Job: close the rear of an 80 mm wrist joint over its drive board, to IP54, and come off easily for service.

Measured from the housing's end face, about the axis:
- The face runs from 67 to 80 mm diameter, with four M2.5 threads on a 72 mm circle at 45°.
- A foam gasket lies on it, 63 to 72.4 mm across and 1.5 mm thick; it seals well at 1 mm.
- Wires above the board rise 1 mm past the face, within the middle 50 mm.
- A clamping ring, 64 mm inside, 80 outside and 2.5 thick, lies on top and carries the screw heads. Its top should end level with the cap.

The cap sees knocks from hands and light tools. Yearly need is 300, too few to earn a mould.

Sintered PA12 suits 300 a year, needs no mould and insulates the board behind it.

The gasket must not depend on how hard someone turns an M2.5 screw. So a rim from 73 to 80 mm reaches down 1 mm and lands on the housing, and the foam inside it always ends at 1 mm.

Above the gasket the flange is 1.5 mm thick, with the ring clamping it all round. A boss of 63.6 mm fills the ring's 64 mm bore and rises 2.5 mm to end level with it. Underneath, the middle 56 mm is hollowed by 2 mm. The roof then lies 3 mm above the housing's face, 2 mm clear of the wires, and is itself 2 mm thick. A sloped step joins hollow and flange. The screw holes are 3 mm for M2.5, which takes up the print's tolerance.

CAD program (build123d, mm):

```python
"""Small cap. z = 0 is the flange's underside, 1 mm above the housing's end face; the rim lands on that face at z = -1."""

import math
from dataclasses import dataclass
from types import SimpleNamespace
from build123d import *

ADD, CUT = Mode.ADD, Mode.SUBTRACT
DOWN = (0, 0, -1)
FRONT = (-1, 0, 0)
REAR = (1, 0, 0)
FAR = (0, 1, 0)
PITCH = {2.5: 0.45, 3: 0.5, 4: 0.7, 5: 0.8, 6: 1, 8: 1.25, 12: 1.75, 16: 1.5}
SLIP = 0.05  # a spigot up to 80 across is this much under its bore
DECK_Z = 145
ARM_X, ARM_Y = 190, 10
WEB_TOP = 67
CARRIER_T = 8
INSULATOR_T = 3
ADAPTER_T = 12
FOOT_Z = DECK_Z + WEB_TOP + CARRIER_T + INSULATOR_T + ADAPTER_T
SHOULDER_H, UPPER_ARM, FOREARM, FLANGE_REACH = 152, 425, 395, 100
UPPER_LEAN, FOREARM_RISE, WRIST_RISE, FOOT_TURN = 7.5, 5.5, 7, -72
FOREARM_D = 78
ELBOW_END = 92
ELBOW_SPIGOT = 18
COUPLER_L = 18
LARGE = SimpleNamespace(
    name="Large", d=116, length=132, branch_d=114, branch_z=66, branch_l=78, blend=7,
    spigot=104, slip=0.08, spigot_l=15, link_m=4, link_n=8, link_start=22.5, link_sink=9.4, pin=5, pin_turn=270,
    gear=110, gear_seat=30, brim_t=3, race_z=12, race_d=88, gear_pcd=102, gear_m=4, gear_n=12, gear_screw=25,
    spline_d=85, spline_z=(-7, 5), mesh_d=64, out_pcd=77, out_screw=25, rim_z=4.5,
    wall_z=(32, 44), shaft=25, shaft_bore=20, flat=0.7, seal_d=32, seal_w=4, bearing="6805", bearing_d=37, bearing_w=7, bearing_split=28.8,
    stator=85, stack=(48.5, 69.5), winding=3.5, air_gap=52, rotor_bore=28,
    room=100, carrier_z=(74, 84), carrier_pcd=93, small_m=3, carrier_screw=16, channel=24, channel_x=46, lead_x=38,
    brake=70, brake_watts=7, brake_h=12, brake_pcd=62, brake_screw=16, post_pcd=82, post_h=18, tube=19, tube_bore=15, tube_seat=17, tube_bearing="6703", tube_bearing_d=23,
    board_d=96, board_flat=34, board_hole=10, bundle=4.8, fork_x=42, pad=(-27, 12, -35, -22), cap_bore=95, cap_pcd=107,
    gear_torque=(140, 204), rated=130, peak=150)  # the motor gives 1.85 N m x 101 x 0.74 = 138 N m without end
SMALL = SimpleNamespace(
    name="Small", d=80, length=96, branch_d=78, branch_z=50, branch_l=52, blend=9,
    spigot=66, slip=SLIP, spigot_l=11, link_m=3, link_n=6, link_start=0, link_sink=7.2, pin=4, pin_turn=210,
    gear=70, gear_seat=22, brim_t=2.5, race_z=8, race_d=54, gear_pcd=64, gear_m=3, gear_n=8, gear_screw=20,
    spline_d=50, spline_z=(-5, 3), mesh_d=36, out_pcd=44, out_screw=16, rim_z=3.5,
    wall_z=(23, 32), shaft=17, shaft_bore=13, flat=0.5, seal_d=23, seal_w=3, bearing="6803", bearing_d=26, bearing_w=5, bearing_split=19.9,
    stator=50, stack=(36, 46), winding=3, air_gap=30, rotor_bore=19.5,
    room=66, carrier_z=(50, 57.5), carrier_pcd=58, small_m=2.5, carrier_screw=12, channel=18, channel_x=28.5, lead_x=21.5,
    brake=42, brake_watts=4, brake_h=9.5, brake_pcd=35, brake_screw=12, post_pcd=54, post_h=15, tube=12, tube_bore=8, tube_seat=10, tube_bearing="6700", tube_bearing_d=15,
    board_d=64, board_flat=21, board_hole=8, bundle=3.6, fork_x=27, pad=(-19, 9, -23, -13), cap_bore=64, cap_pcd=72,
    gear_torque=(14, 36), rated=14, peak=28)  # the motor gives 0.3 N m x 101 x 0.6 = 18 N m without end
CAP_T = 1.5
CAP_RING_T = 2.5
GASKET_ROOM = 1
FOOT_H = SHOULDER_H - LARGE.branch_z
FOREARM_TUBE_L = FOREARM - ELBOW_END - SMALL.branch_l
FLANGE_L = FLANGE_REACH - SMALL.branch_z
FLANGE_PCD = 50
LIGHT_Z = 14
LIGHT_W = 5
BUTTON_Z = 31
TOOL_BOARD_Z = 22
TOOL_BOARD_PCD = 51
GRIP_L = 118
GRIP_D = 72
GRIP_FLOOR = 44
DISC_SPIGOT = 8


def frame(origin, x, z):
    return Plane(origin, x_dir=x, z_dir=z).location


def ring(pcd, count, z=0, start=0, out=1):
    """Places on a bolt circle, looking up or down."""
    return [Rot(0, 0, start + 360 * k / count) * Pos(pcd / 2, 0, z) * Rot(0 if out > 0 else 180, 0, 0) for k in range(count)]


def spokes(d, count, z=0, start=0):
    """Places round a cylinder, looking outward."""
    return [Rot(0, 0, start + 360 * k / count) * Pos(d / 2, 0, z) * Rot(0, 90, 0) for k in range(count)]


def branch(j):
    """The mouth of a housing's branch."""
    return frame((j.branch_l, 0, j.branch_z), FAR, REAR)


FLIP = Rot(180, 0, 0)
FOOT = Pos(ARM_X, ARM_Y, FOOT_Z) * Rot(0, 0, FOOT_TURN)
OUT1 = FOOT * Pos(0, 0, FOOT_H)
J1 = OUT1 * Rot(0, 0, -90 - FOOT_TURN)
OUT2 = J1 * branch(LARGE)
J2 = OUT2 * Rot(0, 0, 90 + UPPER_LEAN)
J3 = J2 * Pos(UPPER_ARM, 0, 0) * Rot(0, 0, 180)
OUT3 = J3 * Rot(0, 0, -90 - UPPER_LEAN - FOREARM_RISE)
FORE = OUT3 * frame((0, 0, -LARGE.branch_l), FAR, REAR)
J4 = OUT3 * frame((FOREARM, 0, SMALL.branch_z - LARGE.branch_l), FRONT, DOWN)
OUT4 = J4 * Rot(0, 0, WRIST_RISE - FOREARM_RISE - 90)
J5 = OUT4 * branch(SMALL).inverse()
OUT5 = J5 * Rot(0, 0, 0)
J6 = OUT5 * branch(SMALL).inverse()
OUT6 = J6 * Rot(0, 0, 180)
END = OUT6 * FLIP
TOOL = END * Pos(0, 0, FLANGE_L)
LARGE.housings, LARGE.outputs, SMALL.housings, SMALL.outputs = (J1, J2, J3), (OUT1, OUT2, OUT3), (J4, J5, J6), (OUT4, OUT5, OUT6)


@dataclass
class Holes:
    """Like holes. Each place lies on the mouth and looks out of the material."""
    places: list
    d: float
    depth: float
    thread: float = 0  # tapped length; d is then the thread's size
    sink: float = 0  # countersink diameter
    bore: tuple = ()  # counterbore diameter and depth
    ream: bool = False
    fine: float = 0  # pitch, if not coarse

    @property
    def pitch(self):
        return self.fine or PITCH[self.d]

    @property
    def drill(self):
        return round(self.d - self.pitch, 2) if self.thread else self.d

    @property
    def seats(self):
        """Where the screws' heads come to lie."""
        drop = (self.sink - 2.24 * math.floor(self.d)) / 2 if self.sink else self.bore[1] if self.bore else 0
        return [at * Pos(0, 0, -drop) for at in self.places]


def blind(places, m, engaged):
    """Tapped holes for screws that go in so far."""
    return Holes(places, m, engaged + 4 * PITCH[m], engaged + 2 * PITCH[m])


def drill(*groups):
    top, over = (Align.CENTER, Align.CENTER, Align.MAX), 0.2
    for holes in groups:
        with Locations(*[at * Pos(0, 0, over) for at in holes.places]):
            Cylinder(holes.drill / 2, holes.depth + over, align=top, mode=CUT)
            if holes.thread:
                Cylinder(holes.d / 2, holes.thread + over, align=top, mode=CUT)
            if holes.sink:
                Cone(holes.d / 2 - over, holes.sink / 2 + over, (holes.sink - holes.d) / 2 + 2 * over, align=top, mode=CUT)
            if holes.bore:
                Cylinder(holes.bore[0] / 2, holes.bore[1] + over, align=top, mode=CUT)


def chamfered(outline):
    """A turned outline of (diameter, z) or (diameter, z, chamfer) as plain (radius, z) corners."""
    corners, out = [Vector(p[0] / 2, p[1]) for p in outline], []
    for k, p in enumerate(outline):
        beside = (corners[k - 1], corners[(k + 1) % len(corners)])
        out += [corners[k] + (q - corners[k]).normalized() * p[2] for q in beside] if len(p) > 2 else [corners[k]]
    return [(p.X, p.Y) for p in out]


def turned(outline, mode=ADD, at=Location()):
    with BuildSketch(Plane(at * frame((0, 0, 0), FRONT, FAR))) as half:
        Polygon(*chamfered(outline), align=None)
    revolve(half.sketch, Axis(at.position, Plane(at).z_dir), mode=mode)


def round_piece(outline, *holes):
    with BuildPart() as piece:
        turned(outline)
        drill(*holes)
    return piece.part


def socket_pin(j, at=Location()):
    """A dowel through socket and spigot takes the torque off the screws, and keeps the links' angle when they are parted and joined again"""
    return Holes([at * s for s in spokes(j.branch_d, 1, -j.spigot_l / 2, j.pin_turn)], j.pin, (j.branch_d - j.spigot) / 2 + 1, ream=True)


def cap_outline(j):
    """The screws draw its rim down on the housing; the gasket lies inside the rim."""
    top, rim = CAP_T + CAP_RING_T, j.cap_pcd + 1
    return [(0, top - 2), (j.cap_bore - 8, top - 2), (j.cap_bore - 4, 0), (rim, 0), (rim, -GASKET_ROOM), (j.d, -GASKET_ROOM), (j.d, CAP_T),
            (j.cap_bore - 0.4, CAP_T), (j.cap_bore - 0.4, top, 0.4), (0, top)]


def cap_holes(j):
    return Holes(ring(j.cap_pcd, 4, CAP_T, 45), j.small_m + 0.5, CAP_T + GASKET_ROOM)


FOREARM_PINS = [Holes(spokes(FOREARM_D, 1, z, hand * j.pin_turn), j.pin, 5, ream=True) for j, z, hand in ((LARGE, ELBOW_SPIGOT / 2, 1), (SMALL, FOREARM_TUBE_L - COUPLER_L / 2, -1))]
TOOL_FLANGE_HOLES = {"tool": blind(ring(FLANGE_PCD, 4, FLANGE_L, 45), 6, 9), "dowel": Holes(ring(FLANGE_PCD, 1, FLANGE_L), 6, 7, ream=True),
                     "board": blind(ring(TOOL_BOARD_PCD, 2, TOOL_BOARD_Z, 0, -1), 2.5, 4.5),
                     "link": Holes(spokes(SMALL.d, SMALL.link_n, SMALL.spigot_l / 2), SMALL.link_m + 0.3, 8, sink=SMALL.link_sink + 1),
                     "pin": Holes(spokes(SMALL.d, 1, SMALL.spigot_l / 2, -SMALL.pin_turn), SMALL.pin, 8, ream=True),
                     "light": Holes(spokes(SMALL.d, 6, LIGHT_Z + LIGHT_W / 2, 30), 4, 11),
                     "button": Holes(spokes(SMALL.d, 1, BUTTON_Z, -90), 12, 20, 20, bore=(16, 2), fine=1),
                     "socket": Holes(spokes(SMALL.d, 1, BUTTON_Z, 90), 8, 20, 20, bore=(12, 2), fine=1)}
GRIP_HOLES = {"bolts": Holes(ring(FLANGE_PCD, 4, 0, 45, -1), 6.6, GRIP_FLOOR), "dowel": Holes(ring(FLANGE_PCD, 1, 0, 0, -1), 6.1, 7),
              "port": Holes(spokes(GRIP_D, 1, GRIP_L - 28, -95), 12, 20), "vents": Holes([at for z in (19, GRIP_L - 13) for at in spokes(GRIP_D, 4, z, 45)], 3, 10),
              "pin": Holes(spokes(GRIP_D, 1, GRIP_L - DISC_SPIGOT / 2, 90), SMALL.pin, 5, ream=True)}  # dowels at each joint from flange to torch keep the tool point
LARGE.pins = [*[(at * socket_pin(LARGE).places[0], spigot) for at, spigot in (
    (OUT1, "Large output flange-1"), (OUT2, "Large output flange-2"), (J2 * branch(LARGE), "Upper arm tube-1"), (J3 * branch(LARGE), "Upper arm tube-1"), (OUT3, "Large output flange-3"))],
    (FORE * Pos(0, 0, ELBOW_END) * FOREARM_PINS[0].places[0], "Elbow-1")]
SMALL.pins = [(FORE * Pos(0, 0, ELBOW_END) * FOREARM_PINS[1].places[0], "Forearm coupler-1"),
              *[(at * socket_pin(SMALL).places[0], spigot) for at, spigot in ((J4 * branch(SMALL), "Forearm coupler-1"), (OUT4, "Small output flange-1"), (OUT5, "Small output flange-2"))],
              (END * TOOL_FLANGE_HOLES["pin"].places[0] * Pos(0, 0, -1), "Small output flange-3"), (TOOL * GRIP_HOLES["pin"].places[0], "Torch disc-1")]

result = round_piece(cap_outline(SMALL), cap_holes(SMALL))
```
